Please design the shaft for an outrunner motor on a drone; there are six per aircraft, 360 a year. Depths are measured down from the top face of the rotor bell.

The bell has a 12.00 mm bore, 8 mm deep, and must never come off. Below it are two bearings of 12.00 mm bore, at 8 to 14 and 33.6 to 39.6 mm, with a spacer between their inner rings. An M8 screw and washer from below must clamp the rings and spacer against the bell. The propeller hub lies on the bell and has an 18 mm bore, 6 mm deep, which the shaft has to centre.

The propeller lifts with 105 N and bends the shaft with a pulsing 7 N m. Its torque passes straight from bell to hub. The upper end sees rain.

No drive torque passes through the shaft, so it needs no key or flat. It is a plain turned part in stainless 303, which machines easily and stands the rain.

A head of 17.96 mm, 3 mm high, rests on the bell and centres the propeller hub. It also carries the lift: the bell pushes up against it, and the end screw holds the shaft down. The next 8 mm are turned to 12.04 mm for a firm press in the bell. The journal below is 12.01 mm, a light press in the bearings.

The shaft ends at 39.1 mm, 0.5 mm short of the lower bearing's face. The washer therefore clamps the inner ring and never lands on the shaft.

A 6.8 mm bore runs right through. It is the tapping size for the M8 thread in the lowest 15 mm, and saves weight above. Rain can enter it from the top, so the end screw is set with thread locker, which seals the thread and keeps the screw from working loose. At the upper bearing, 7 N m / 152 mm³ gives 46 MPa.

CAD program (build123d, mm):

```python
"""Motor shaft. Pressed into the bell; its head centres the propeller hub.

z points up, and the top face of the bell is at z = 52.
"""

from build123d import *

LEAD_IN = 0.5
TOWER_TOP = 44
LOWER_BEARING_Z = 12.4
BEARING_BORE = 12
BELL_TOP = 52
SPIGOT_D, SPIGOT_H, SHAFT_FIT, SHAFT_TIGHT, SHAFT_BORE, SHAFT_THREAD_L = 18, 3, 0.01, 0.04, 6.8, 15


def turned(profile, axis=Axis.Z):
    """A body of revolution from (radius, place along the axis) corners."""
    with BuildPart() as body:
        with BuildSketch(Plane.XZ if axis == Axis.Z else Plane.XY):
            Polygon(*([(a, r) for r, a in profile] if axis == Axis.X else profile), align=None)
        revolve(axis=axis)
    return body.part


BELL_HUB_Z = TOWER_TOP
SHAFT_END = LOWER_BEARING_Z + 0.5

journal, tight, head, top = (BEARING_BORE + SHAFT_FIT) / 2, (BEARING_BORE + SHAFT_TIGHT) / 2, SPIGOT_D / 2 - 0.02, BELL_TOP + SPIGOT_H

result = turned([(4, SHAFT_END), (journal - LEAD_IN, SHAFT_END), (journal, SHAFT_END + LEAD_IN), (journal, BELL_HUB_Z), (tight, BELL_HUB_Z + 0.3), (tight, BELL_TOP), (head, BELL_TOP),
               (head, top - LEAD_IN), (head - LEAD_IN, top), (SHAFT_BORE / 2, top), (SHAFT_BORE / 2, SHAFT_END + SHAFT_THREAD_L), (4, SHAFT_END + SHAFT_THREAD_L)])
```
